Needed: the loose upper jaw of a clamp that holds two 18 mm welding hoses beside a carriage's body. The welder opens and closes it by hand, with gloves on, using a single wing screw from below.

Heights are from the plane where the jaws meet (z = 0), and x is measured outward from the web. The lower jaw is 20 mm wide, ends at x = 161 and has grooves 8 mm deep for hoses at x = 117 and 149. The M5 wing screw comes up at x = 133 and reaches z = 11. The body's flat side wall stands at x = 104, and the control box begins at z = 22. The jaw must not spin when the screw is turned. The hoses drag with up to 160 N. Spatter falls on it. Make 300 a year.

With only one screw, something else has to stop the jaw from turning. The body's wall is close by, so I run the jaw's square end up to x = 104.5, half a millimetre short of it. A 20 mm wide end can then turn only about 3 degrees before a corner touches.

The jaw is milled from 6061, 56.5 mm long and 14 mm thick, which leaves 8 mm under the control box. Its two grooves have the hose's 18 mm diameter and are 8 mm deep, like those below, so each hose is squeezed by 2 mm when the jaws meet.

The M5 thread is cut straight into the jaw, midway between the hoses, so both are gripped alike and there is no loose nut to drop. The screw has 11 mm of thread and its tip stays 3 mm below the jaw's top.

CAD program (CadQuery, mm):

```python
"""Anchor cap. Its inner end lies beside the cover, which keeps it from turning."""

import cadquery as cq

COVER_X = 98
COVER_T = 6
HOSE_D, HOSE_BITE = 18, 1
ANCHOR_X = (52, 161)
ANCHOR_W = 20
ANCHOR_T = 14
ANCHOR_HOSES = (117, 149)
ANCHOR_MID = sum(ANCHOR_HOSES) / 2
BOX_X = COVER_X + COVER_T


def anchor_jaw(x, side):
    """One jaw, above or below z = 0. Each groove is less than half a hose deep, so the wing screw squeezes the hoses."""
    grooves = (
        cq.Workplane("XZ")
        .pushPoints([(at, -side * HOSE_BITE) for at in ANCHOR_HOSES])
        .circle(HOSE_D / 2)
        .extrude(ANCHOR_W / 2, both=True)
    )
    return (
        cq.Workplane("XY")
        .box(x[1] - x[0], ANCHOR_W, ANCHOR_T)
        .translate((sum(x) / 2, 0, side * ANCHOR_T / 2))
        .cut(grooves)
    )


result = (
    anchor_jaw((BOX_X + 0.5, ANCHOR_X[1]), 1)
    .faces(">Z")
    .workplane(origin=(ANCHOR_MID, 0, ANCHOR_T))
    .hole(5)
)
```
